A toy robot's foot needs a housing for its motor and gears; a flat lid closes it at z = −19.8. The datum is the wheel's axle, x backward and 8° downward, and y = 0 for all shafts.

- Motor at x = −46.5: 20.1 mm can, flats 15.1 mm apart, 25 mm long, face at z = −0.8, shaft toward −z, terminals behind.
- Gear pins, 2 × 20 mm, at x = −35.25, −23.5 and −11.75; the lid holds their far ends. The gears are 18.2 mm across and start at z = −3.2, −6.4 and −9.6; the axle's starts at −12.8.
- A plate on the motor's face, 1.6 mm thick, sets the first mesh: its 4.5 mm hole needs a seat round the first pin.
- Axle 2.5 mm, wheel from z = 2 outward, up to 0.11 N m. The axle's inner end runs in a 2.6 mm hole through the lid, which is 1.6 mm thick.
- The leg shells offer 3.3 mm holes at (−60.5, 0) and (−18, 17), 0.9 mm each side of z = 0.

The axle runs 14 mm above the floor. No separate bearings, please. 100,000 a year.

Without separate bearings the housing itself must run against steel, so I choose acetal. One injection moulding also fixes the distances between gear pins and axle on the wheel's side; the lid's holes must repeat them on the other.

A 1.6 mm floor at z = 0 divides it. Below lies the gear chamber, 20.8 mm wide for wheels of 18.2. With its 1.6 mm wall it reaches 12.1 mm below the axle, 1.9 mm off the floor. Above stands a cup for the motor, which drops in from the chamber; the cup's end has a window for the terminals.

Sleeves of 4.3 mm hold the pins and rise to 0.2 mm from each gear, so they also set its height. The first one seats the motor's plate. The axle runs in a long sleeve from z = 1.8 to −12.6. Draft opens its bore from 2.6 to 2.9 mm, so it bears only next to the wheel; the lid's hole bears the other end, 22 mm away, and the two together carry the overhanging wheel.

Two ears carry 2.9 mm pegs on both sides, which the leg shells hold once they are closed. Three posts outside the chamber take the lid's screws.

The model, in FreeCAD:

```python
"""Left gearbox case."""

import math
import FreeCAD as App
import Part
from FreeCAD import Vector

MID_WALL = 1.6
DEEP_DRAFT = 0.6
PLAY = 0.2
LEAD = 0.5
BIG = {"d": 2.3, "post": 4.6}  # thread, its post
PILOT = 0.8
PILOT_DEPTH = 15
AXLE_D = 2.5
MODULE = 0.5
MOTOR_TEETH = 10
PINION_TEETH = 12
WHEEL_TEETH = 35
GEAR_STEP = 3.2
GEAR_FIRST = 2.4
CHAMBER_DEPTH = 19
CHAMBER_R = 10.4
GEAR_PIN = (2, 20)
GEAR_PLAY = 0.1
GEAR_SPACING = MODULE * (PINION_TEETH + WHEEL_TEETH) / 2
CLUSTER_X = [-GEAR_SPACING * k for k in (3, 2, 1)]
MOTOR_X = CLUSTER_X[0] - MODULE * (MOTOR_TEETH + WHEEL_TEETH) / 2
CHAMBER_TOP = -MID_WALL / 2
CHAMBER_END = CHAMBER_TOP - CHAMBER_DEPTH
GEARBOX_EARS, GEARBOX_SCREWS, GEARBOX_PEG_D = [(-60.5, 0), (-18, 17)], [(-35, 13.2), (-3, 13.2), (-55.4, -10.5)], 3
MOTOR_D = 20.1
MOTOR_FLATS = 15.1
MOTOR_LONG = 25
WHEEL_Z = (2, 12)
SIDES = (1, -1)


def oblong(x0, y0, x1, y1, radius=0):
    return [(x, y, radius) for x, y in ((x0, y0), (x1, y0), (x1, y1), (x0, y1))]


def outline(corners, z=0, grow=0):
    """The edges round corners (x, y) or (x, y, radius), moved outward by grow. A radius shrinks to what its sides allow."""
    if sum(p[0] * q[1] - p[1] * q[0] for p, q in zip(corners, [*corners[1:], corners[0]])) < 0:
        corners = corners[::-1]
    spots, bends = [Vector(p[0], p[1], z) for p in corners], []
    for k, spot in enumerate(spots):
        before, after = spot - spots[k - 1], spots[(k + 1) % len(spots)] - spot
        a, b = Vector(before).normalize(), Vector(after).normalize()
        turn = math.atan2(a.cross(b).z, a.dot(b))
        out, half = Vector(a.y + b.y, -a.x - b.x, 0).normalize(), math.tan(abs(turn) / 2)
        tip = spot + out * (grow / math.cos(turn / 2))
        radius = corners[k][2] if len(corners[k]) > 2 else 0
        if radius:
            radius = max(min(radius, 0.47 * min(before.Length, after.Length) / half) + grow * math.copysign(1, turn), 0.1)
            middle = tip - out * math.copysign(radius * (1 / math.cos(turn / 2) - 1), turn)
            bends.append((tip - a * (radius * half), middle, tip + b * (radius * half)))
        else:
            bends.append((tip,))
    edges = []
    for bend, following in zip(bends, [*bends[1:], bends[0]]):
        if len(bend) > 1:
            edges.append(Part.Arc(*bend).toShape())
        edges.append(Part.LineSegment(bend[-1], following[0]).toShape())
    return edges


def pad(corners, z0, z1, draft, grow=0):
    """A drafted extrusion, true to its outline at z0. It narrows toward z1; a negative draft widens it."""
    near = outline(corners, z0, grow)
    if not draft:
        return Part.Face(Part.Wire(near)).extrude(Vector(0, 0, z1 - z0))
    far = outline(corners, z1, grow - abs(z1 - z0) * math.tan(math.radians(draft)))
    faces = [Part.Face(Part.Wire(near)), Part.Face(Part.Wire(far))]
    for a, b in zip(near, far):
        if isinstance(a.Curve, Part.Line):
            a0, a1 = [v.Point for v in a.Vertexes]
            b0, b1 = [v.Point for v in b.Vertexes]
            faces.append(Part.Face(Part.makePolygon([a0, a1, b1, b0, a0])))
        else:
            faces.append(Part.makeLoft([Part.Wire([a]), Part.Wire([b])], False, True).Faces[0])
    return Part.makeSolid(Part.makeShell(faces))


def peg(at, d, z0, z1, draft):
    """A round pad, d across at z0."""
    length, base = abs(z1 - z0), Vector(at[0], at[1], min(z0, z1))
    if draft:
        radii = [d / 2, d / 2 - length * math.tan(math.radians(draft))]
        if z1 < z0:
            radii.reverse()
        solid = Part.makeCone(radii[0], radii[1], length, base)
    else:
        solid = Part.makeCylinder(d / 2, length, base)
    # the seam faces the middle of the case, where the walls bury it
    solid.rotate(base, Vector(0, 0, 1), -60 if at[1] > 0 else 30)
    return solid


def pin(at, d, tip, root, draft=DEEP_DRAFT, lead=LEAD):
    """A round pad that is d across at its tip, has a lead-in there, and widens toward its root."""
    step, wide = math.copysign(lead, root - tip), d / 2 + abs(root - tip) * math.tan(math.radians(draft))
    along = Vector(0, 0, math.copysign(1, root - tip))
    end = Part.makeCone(d / 2 - lead, d / 2, lead, Vector(at[0], at[1], tip), along)
    return end.fuse(Part.makeCone(d / 2, wide, abs(root - tip) - lead, Vector(at[0], at[1], tip + step), along))


def pilot(at, screw, z, depth=PILOT_DEPTH):
    return peg(at, PILOT * screw["d"], z - 0.2, z + depth, DEEP_DRAFT)


def bar(a, b, width):
    """The corners of a bar from a to b."""
    side = complex(b[0] - a[0], b[1] - a[1]) * 1j * width / 2 / math.dist(a, b)
    return [(end[0] + k * side.real, end[1] + k * side.imag) for end, k in ((a, 1), (a, -1), (b, -1), (b, 1))]


def gear_z(stage):
    """Where the large wheel of a stage begins, going down from the motor's face."""
    return CHAMBER_TOP - GEAR_FIRST - stage * GEAR_STEP


CHAMBER = [(MOTOR_X - MOTOR_FLATS / 2 - 0.6, -CHAMBER_R, 5), (CHAMBER_R, -CHAMBER_R, 9.7), (CHAMBER_R, CHAMBER_R, 9.7), (MOTOR_X - MOTOR_FLATS / 2 - 0.6, CHAMBER_R, 5)]
SLEEVE_D = 4.3


def motor_pad(z0, z1, grow):
    """The outline of the motor's can, drafted, standing where the motor does."""
    can = peg((MOTOR_X, 0), MOTOR_D + 2 * grow, z0, z1, DEEP_DRAFT)
    return can.common(pad(oblong(MOTOR_X - MOTOR_FLATS / 2, -20, MOTOR_X + MOTOR_FLATS / 2, 20), z0, z1, DEEP_DRAFT, grow))


def make_left_gearbox_case():
    top, rear = -CHAMBER_TOP, CHAMBER_TOP + MOTOR_LONG + 0.05
    pin_end = CHAMBER_TOP - (CHAMBER_DEPTH - GEAR_PIN[1]) / 2 + 0.1

    case = pad(CHAMBER, 0, top, 0, MID_WALL)
    case = case.multiFuse([pad(CHAMBER, 0, CHAMBER_END, DEEP_DRAFT, MID_WALL), *(peg(at, BIG["post"] + 0.4, 0, CHAMBER_END, DEEP_DRAFT) for at in GEARBOX_SCREWS)]).removeSplitter()
    ears = [pad(bar(at, (max(at[0], MOTOR_X), 0), 7), CHAMBER_TOP, top, 0).fuse(peg(at, 7, CHAMBER_TOP, top, 0)) for at in GEARBOX_EARS]
    case = case.multiFuse(ears).removeSplitter()
    case = case.multiFuse([pin(at, GEARBOX_PEG_D - 0.1, side * 5, 0) for at in GEARBOX_EARS for side in SIDES]).removeSplitter()
    case = case.multiFuse([motor_pad(0, rear + MID_WALL, MID_WALL), peg((0, 0), AXLE_D + 2 * MID_WALL, 0, WHEEL_Z[0] - PLAY, 0)]).removeSplitter()
    case = case.cut(pad(CHAMBER, CHAMBER_TOP, CHAMBER_END - 1, -DEEP_DRAFT)).removeSplitter()

    sleeves = [peg((x, 0), SLEEVE_D, gear_z(k) + PLAY, 0, -DEEP_DRAFT) for k, x in enumerate(CLUSTER_X)]
    sleeves.append(peg((0, 0), AXLE_D + 2.2, gear_z(3) + PLAY, 0, -DEEP_DRAFT))
    case = case.multiFuse(sleeves).removeSplitter()

    for tool in (
        motor_pad(CHAMBER_TOP - 4, rear, 0.29),
        pad(oblong(MOTOR_X - 3.3, -8, MOTOR_X + 3.3, 8, 1.5), rear - 1, rear + 3, 0),
        peg((0, 0), AXLE_D + GEAR_PLAY, WHEEL_Z[0], CHAMBER_END, -DEEP_DRAFT),
        *(peg((x, 0), GEAR_PIN[0] + 0.02, pin_end, CHAMBER_END, -DEEP_DRAFT) for x in CLUSTER_X),
        *(pilot(at, BIG, CHAMBER_END) for at in GEARBOX_SCREWS),
    ):
        case = case.cut(tool)
    return case.removeSplitter()


result = make_left_gearbox_case()
Part.show(result)
```
